Between the knuckle and the middle joint of a prosthetic finger, 42 mm apart, this piece carries the load and houses the linkage; 600 a year. At the knuckle (x 0) it straddles a drive 10.2 mm wide over its bushes, and is turned by a pressed square shaft, 3.62 mm across flats, that grips over 15.2 mm. With the finger open the flats lie level and the segment droops 3°. Over the drive sits a lid 11.4 mm wide, which starts 6 mm above the knuckle's axis and reaches 9.9 mm in front of it; at its front an apron 7.6 mm wide hangs to 0.8 mm below the axis, 8.2 mm in front of it. At x 42 a 3 mm pin carries the next segment's tongue, 8.62 mm wide over its bushes and 6.8 mm in radius. A link 2.66 mm thick passes inside, from 4.9 mm below the knuckle to 3 mm above the middle joint. A rubber pad is bonded below, and a magnet 1.5 × 2 mm sits beside the knuckle, 4.1 mm from its axis. The motor turns it with 1.19 N m, and a carried bag pulls with 25 N at the middle joint. Hands sweat and get rained on.

Two forks, a hollow between them and a sculpted outside: that is milling work, from below for the hollow, from both sides for the skin and from above for the bevel round the knuckle's fork. 7075 keeps the ears thin, and anodising guards them against sweat.

The knuckle's fork has a gap of 10.4 mm, 0.1 mm a side over the bushes. Its ears are up to 2.4 mm thick, so the fork is 15.2 mm wide, the shaft's grip. The square is broached through both at 3.6 mm, for 0.02 mm of interference, and turned 3° to give the droop. The lid is wider than the gap, so the ears are only 5.5 mm high beneath it, which leaves 0.5 mm, and the bevel clears its front. The fork is 10.8 mm deep, 0.9 mm more than the lid's reach.

The far ears stand 8.7 mm apart and take the pin in plain 3 mm holes; the next segment's bushes do the turning.

A channel 8.7 mm wide, open below, lets the link swing. Over the last 17 mm a slot of 4.9 mm goes higher, to z 6.2, since the link ends above the joint. From x 14 to 32 the channel is 0.5 mm wider on each side, which keys the pad as well as bonding it. A 1.55 mm hole in one ear takes the magnet.

The part in CadQuery (millimetres):

```python
"""Long inner segment."""

import math
import cadquery as cq

INNER_LENGTH = {"long": 42, "short": 35}
KNUCKLE_OPEN = 3
SLOT_R = 1.7
SHAFT_D = 4.5
SHAFT_FLAT = 1.8
MAGNET_SEAT = 1.55
MAGNET_R = 4.1
MAGNET_ANGLE = 156
FORK_GAP, FORK_HALF, FORK_R, FORK_DEPTH, FORK_CORNER, FORK_SHOULDER = 10.4, 7.6, 5.5, 10.8, 3.3, 7.5
EAR_HALF, EAR_R, INNER_UNDER, BEVEL_RUN, CRESCENT_Z = 6.7, 5, -4.2, 6, 5.8  # from that height a bevel runs round the knuckle
CHANNEL_WIDTH, CHANNEL_TOP, CHANNEL_END = 8.7, 4.5, 6.6
LINK_SLOT, LINK_SLOT_TOP, LINK_SLOT_LENGTH = 4.9, 6.2, 17
PIN_D = 3
PAD_SEAT = 11
PAD_START = 14
PAD_END = 10
PAD_KEY = 0.5


def polar(r, angle, centre=(0, 0)):
    return (centre[0] + r * math.cos(math.radians(angle)), centre[1] + r * math.sin(math.radians(angle)))


def smooth(t):
    t = min(max(t, 0), 1)
    return t * t * (3 - 2 * t)


def row_at(rows, x):
    """The row at x, on curves that pass through the given rows and never overshoot them."""
    rates = [[(v - u) / (b[0] - a[0]) for u, v in zip(a, b)] for a, b in zip(rows, rows[1:])]
    slopes = [rates[0], *([2 * p * q / (p + q) if p * q > 0 else 0 for p, q in zip(a, b)] for a, b in zip(rates, rates[1:])), rates[-1]]
    k = min(max(sum(r[0] <= x for r in rows) - 1, 0), len(rows) - 2)
    h = rows[k + 1][0] - rows[k][0]
    t = (x - rows[k][0]) / h
    return [(1 + 2 * t) * (1 - t) ** 2 * a + t * (1 - t) ** 2 * h * p + t * t * (3 - 2 * t) * b + t * t * (t - 1) * h * q
            for a, b, p, q in zip(rows[k], rows[k + 1], slopes[k], slopes[k + 1])]


def arch(row, side, count):
    """Evenly spaced points on the upper (1) or lower (-1) half of a row's section, anticlockwise about X."""
    x, y0, y1, z0, z1, above, below, mid = row
    high, power = (z1 - mid, 2 / above) if side > 0 else (z0 - mid, 2 / below)
    turns = [math.pi * smooth(k / 100) / 2 for k in range(101)]
    quarter = [(math.cos(t) ** power if k < 100 else 0, math.sin(t) ** power) for k, t in enumerate(turns)]
    fine = [((y0 + y1 + side * (y1 - y0) * c) / 2, mid + high * s) for c, s in quarter + [(-c, s) for c, s in quarter[-2::-1]]]
    run = [0]
    for a, b in zip(fine, fine[1:]):
        run.append(run[-1] + math.dist(a, b))
    points = []
    for k in range(count):
        s = run[-1] * k / count
        i = sum(r <= s for r in run) - 1
        t = (s - run[i]) / (run[i + 1] - run[i])
        points.append(cq.Vector(x, *(a + (b - a) * t for a, b in zip(fine[i], fine[i + 1]))))
    return points


def hoop(ring):
    return cq.Wire.assembleEdges([cq.Edge.makeSpline(ring, periodic=True, parameters=list(range(len(ring) + 1)))])


def through(rings):
    """A smooth solid through closed rings of points."""
    return cq.Solid.makeLoft([hoop(ring) for ring in rings])


def body(rows, count=12):
    """A smooth solid along X through rows."""
    start, end = rows[0][0], rows[-1][0]
    rings = []
    for k in range(count + 1):
        row = row_at(rows, start + (end - start) * k / count)
        ring = arch(row, -1, 14) + arch(row, 1, 14)
        rings.append(ring[7:] + ring[:7])
    return through(rings)


def span(x0, x1, y0, y1, r):
    return (
        cq.Sketch()
        .push([((x0 + x1) / 2, (y0 + y1) / 2)])
        .rect(x1 - x0, y1 - y0)
        .reset()
        .vertices()
        .fillet(r)
        .reset()
    )


def shaft_seat(angle=0):
    """The joint shaft's square hole; one flat looks toward angle."""
    return cq.Sketch().circle(SHAFT_D / 2).rect(2 * SHAFT_FLAT, 2 * SHAFT_FLAT, angle=angle, mode="i")


def tangent(point, centre, r, side):
    """Where a line from point touches the circle."""
    way = math.degrees(math.atan2(point[1] - centre[1], point[0] - centre[0]))
    return polar(r, way + side * math.degrees(math.acos(r / math.dist(point, centre))), centre)


def inner_rows(size):
    length = INNER_LENGTH[size]
    return tuple((x, -half, half, -6.5, top, full, 4, 0) for x, half, top, full in (
        (-7, FORK_HALF, 8, 3), (4, FORK_HALF, 8.5, 2.8), (13, 7.3, 8.5, 2.6), (length - 13, 6.5, 7.3, 2.8), (length - 4, EAR_HALF, 7.2, 3.4), (length + 6, EAR_HALF, 7.2, 3.4)))


def inner_profile(size):
    """The segment's side view, as a prism 20 wide."""
    length = INNER_LENGTH[size]
    brow, top = (length - 7, 9.5), 9.5
    chin, lip = (length - math.sqrt(EAR_R ** 2 - INNER_UNDER ** 2), INNER_UNDER), tangent(brow, (length, 0), EAR_R, -1)
    inside = [(FORK_SHOULDER, FORK_R), (PAD_SEAT, INNER_UNDER), chin]
    profile = (
        cq.Workplane("XZ", origin=(0, 10, 0))
        .moveTo(*lip)
        .lineTo(*brow)
        .lineTo(FORK_SHOULDER + BEVEL_RUN, top)
        .lineTo(*inside[0])
        .lineTo(0, FORK_R)
        .threePointArc((-FORK_R, 0), (0, -FORK_R))
        .lineTo(FORK_SHOULDER, -FORK_R)
        .lineTo(*inside[1])
        .lineTo(*chin)
        .threePointArc((length + EAR_R, 0), lip)
        .close()
        .extrude(20)
    )
    for x, z in inside:
        profile = profile.edges(cq.selectors.NearestToPointSelector((x, 0, z))).fillet(FORK_CORNER)
    return profile


def fork_cut(depth=FORK_DEPTH):
    return span(-FORK_R - 4, depth, -FORK_GAP / 2, FORK_GAP / 2, FORK_CORNER)


def pad_key(size):
    half = CHANNEL_WIDTH / 2 + PAD_KEY
    return span(PAD_START, INNER_LENGTH[size] - PAD_END, -half, half, FORK_CORNER)


def inner_pockets(size):
    """Outlines seen from below, each with the height that it reaches: channel, the pad's key, room for the tongue, slot for the link."""
    length, half = INNER_LENGTH[size], CHANNEL_WIDTH / 2
    return [(span(FORK_DEPTH - 6, length + EAR_R + 4, -half, half, FORK_CORNER), CHANNEL_TOP), (pad_key(size), CHANNEL_TOP),
            (span(length - CHANNEL_END, length + EAR_R + 2, -half, half, SLOT_R), 7.5), (span(length - LINK_SLOT_LENGTH, length, -LINK_SLOT / 2, LINK_SLOT / 2, SLOT_R), LINK_SLOT_TOP)]


size = "long"

segment = (
    cq.Workplane(obj=body(inner_rows(size)))
    .intersect(inner_profile(size))
    .cut(cq.Workplane("XY", origin=(0, 0, -10)).placeSketch(fork_cut()).extrude(20))
    .cut(cq.Workplane("XY", origin=(0, 0, CRESCENT_Z)).placeSketch(fork_cut()).extrude(3, taper=-45))
)
for outline, top in inner_pockets(size):
    segment = segment.cut(cq.Workplane("XY", origin=(0, 0, top)).placeSketch(outline).extrude(-20))

# shaft and pin run across the finger, the home magnet lies in one ear of the fork
across = cq.Workplane("XZ", origin=(0, 10, 0))
segment = (
    segment
    .cut(across.placeSketch(shaft_seat(KNUCKLE_OPEN)).extrude(20))
    .cut(cq.Workplane("XZ", origin=(INNER_LENGTH[size], 10, 0)).circle(PIN_D / 2).extrude(20))
    .cut(cq.Workplane("XZ").moveTo(*polar(MAGNET_R, MAGNET_ANGLE + KNUCKLE_OPEN)).circle(MAGNET_SEAT / 2).extrude(10))
)

result = segment
```
